200 a year: the plate that carries a 6 kN screw lift in a vehicle. Datum is the lift's axis, x across, y rearward.

- Four steel pads, 30 x 60, with M10 threads at (±205, ±225), support it.
- Four screw housings stand on it at radius 204, at 52.5°, 127.5°, 232.5° and 307.5°: 52 spigot, four M6 on a 68 circle, first 48° off the radial line. Each presses with up to 4 kN.
- Central gear hub: 100 spigot, four M6 on 115, at 45°.
- Reducer on top at (0, 164): 40 pilot, four M5 from below on 52, first at 10°.
- Guide posts at (180, 75) and (−180, −75): 24 spigot, M10 from below.
- Brackets, M5: (±89, ±30), (−186, 52), (−164, 52).

The hub passes through the plate; the other spigots are up to 10 long. Module 2 gears mesh underneath and are greased from above at (0, −144). Lower screws at (±150, −245) must stay reachable.

All the lift's gears hang from this plate, so the bores' positions matter most. I laser-cut the outline from 15 mm S235, whose 2 mm to spare on each face takes out the rolled plate's bow, mill both faces flat to 11 mm, and bore the seats of hub, housings, reducer and posts in one set-up. That holds the gears' centre distances. Steel keeps the plate stiff under the screws.

At 11 mm the plate takes the 10 mm spigots without letting them through, and gives the M6 screws their thread. Each housing stands about 103 mm from its pad, so the load has a short way to the chassis.

The body is 440 x 452 mm. Only four ears, 36 mm wide, reach out to y = ±242 over the pads. Between them the edge stops at y = −226, which leaves the lower screws open to a key. A 10 mm hole at (0, −144) admits the grease gun. The bores have a 0.5 mm chamfer on top.

The model, in CadQuery:

```python
"""Lift base."""

import math
import cadquery as cq

SIDES = (-1, 1)
CLEAR = {3: 3.4, 4: 4.5, 5: 5.5, 6: 6.6, 8: 9, 10: 11}


def corners(x, y):
    return [(sx * x, sy * y) for sy in SIDES for sx in SIDES]


def polar(radius, angle):
    return (radius * math.cos(math.radians(angle)), radius * math.sin(math.radians(angle)))


def bolt_circle(d, count, start=0):
    return [polar(d / 2, start + 360 * k / count) for k in range(count)]


def spot(x, y, angle):
    return cq.Location((x, y, 0), (0, 0, 1), angle)


RAIL_X = 205
PAD_Y = 225
PAD_EAR_Y = 242
LIFT_BASE_T = 11
LIFT_BASE_W = 440
LIFT_BASE_L = 452
MODULE = 2
IDLER_TEETH = 144
GEAR_TEETH = 60
PINION_TEETH = 20
SCREW_R, LIFT_PINION_Y = MODULE * (IDLER_TEETH + GEAR_TEETH) / 2, MODULE * (IDLER_TEETH + PINION_TEETH) / 2
SCREW_ANGLES = (52.5, 127.5, 232.5, 307.5)
SCREW_SPOTS = [spot(*polar(SCREW_R, a), a + 180 + 180 / GEAR_TEETH) for a in SCREW_ANGLES]
HOUSING_D = 52
HOUSING_SCREWS = bolt_circle(68, 4, 45)
IDLER_HUB_D = 100
IDLER_SCREWS = bolt_circle(115, 4, 45)
GUIDES = [(180, 75), (-180, -75)]
GUIDE_SPIGOT_D = 24
LIFT_FRAME = (60, 40, 52, 5, 14, 40)
LIFT_MOTOR_ANGLE = 55
BRIDGE_SCREWS = corners(89, 30)
SWITCH_SCREWS = [(-186, 52), (-164, 52)]
ears = lambda at, ear: [(at[0] + side * ear, at[1]) for side in SIDES]


def pattern(places, points):
    return [(place * cq.Location((x, y, 0))).toTuple()[0][:2] for place in places for x, y in points]


SCREW_XY = pattern(SCREW_SPOTS, [(0, 0)])
HOUSING_HOLES = pattern(SCREW_SPOTS, HOUSING_SCREWS)
reducer_screws = lambda frame: bolt_circle(frame[2], 4, 45)
LIFT_REDUCER_HOLES = pattern([spot(0, LIFT_PINION_Y, LIFT_MOTOR_ANGLE)], reducer_screws(LIFT_FRAME))
PADS = corners(RAIL_X, PAD_Y)
LIFT_BASE_BORES = {IDLER_HUB_D: [(0, 0)], HOUSING_D: SCREW_XY, LIFT_FRAME[1]: [(0, LIFT_PINION_Y)], GUIDE_SPIGOT_D: GUIDES}
LIFT_BASE_THREADS = {6: [*HOUSING_HOLES, *IDLER_SCREWS], 5: [*BRIDGE_SCREWS, *SWITCH_SCREWS]}
LIFT_BASE_HOLES = {CLEAR[10]: PADS, CLEAR[5]: LIFT_REDUCER_HOLES, 10: [(0, -MODULE * IDLER_TEETH / 2)]}  # the last takes a grease gun's nozzle

plate = (
    cq.Workplane("XY")
    .rect(LIFT_BASE_W, LIFT_BASE_L)
    .extrude(LIFT_BASE_T)
    .pushPoints(ears((0, 0), LIFT_BASE_W / 2 - 18))
    .rect(36, 2 * PAD_EAR_Y)
    .extrude(LIFT_BASE_T)
    .edges("|Z")
    .fillet(6)
)

# bores, chamfered at the top
for d, points in LIFT_BASE_BORES.items():
    plate = plate.pushPoints(points).circle(d / 2).cutThruAll()
plate = plate.faces(">Z").edges("%CIRCLE").filter(lambda e: e.IsClosed()).chamfer(0.5)

# screw holes
for holes in (LIFT_BASE_THREADS, LIFT_BASE_HOLES):
    for d, points in holes.items():
        plate = plate.pushPoints(points).circle(d / 2).cutThruAll()

result = plate
```
